Large displays on our simulator hang in front of pairs of steel uprights. Design the crosspiece that joins a display to its uprights; each display gets two, one for each row of its threads.

Put the datum midway between the two threads of a row, on the display's back. The M8 threads are at x = ±200. The uprights are 25 mm square tubes centred on x = ±235, with their front faces 5 mm behind the display's back. The screws are put in from behind.

The display weighs 28 kg. In motion it feels up to 15 m/s² downward and 7 m/s² in and out. People handle the crosspieces while fitting displays. We use 30 a year.

The 5 mm gap suggests a flat strip that fills it, lying against the display in front and the uprights behind. S355 sheet, 5 mm thick, can be welded to the tubes. It is cut by laser with its holes, so the two threads' spacing is held without drilling.

The strap is 480 mm long. Each end overlaps its upright by 17.5 mm and stops 7.5 mm short of the tube's outer side, which leaves a ledge for the weld. One strip across both uprights also keeps the pair at the right distance.

It is 40 mm high, with 9 mm holes for the M8 screws. In-and-out motion puts 14 × 7 / 2 = 49 N on each screw, 22.5 mm from the upright, which stresses the strip at the hole to only about 9 MPa.

The outline's edges are broken by 0.3 mm on both faces, because hands meet them.

The part in CadQuery (millimetres):

```python
"""Display strap."""

import cadquery as cq

SIDES = (1, -1)  # right, left
CLEARANCE = {3: 3.4, 4: 4.5, 5: 5.5, 6: 6.6, 8: 9, 10: 11, 16: 17.5}
EDGE_BREAK = 0.3  # chamfer on the cut edges that a hand meets
VESA = 400  # VESA 400 x 400, M8
UPRIGHT_X, STRAP_H, STRAP_T = 235, 40, 5

STRAP_HOLES = [(s * VESA / 2, 0) for s in SIDES]

result = (
    cq.Workplane("XY")
    .box(2 * (UPRIGHT_X + 5), STRAP_H, STRAP_T, centered=(True, True, False))
    .faces("|Z")
    .edges()
    .chamfer(EDGE_BREAK)
    .faces(">Z")
    .workplane(origin=(0, 0, 0))
    .pushPoints(STRAP_HOLES)
    .hole(CLEARANCE[8])
)
```
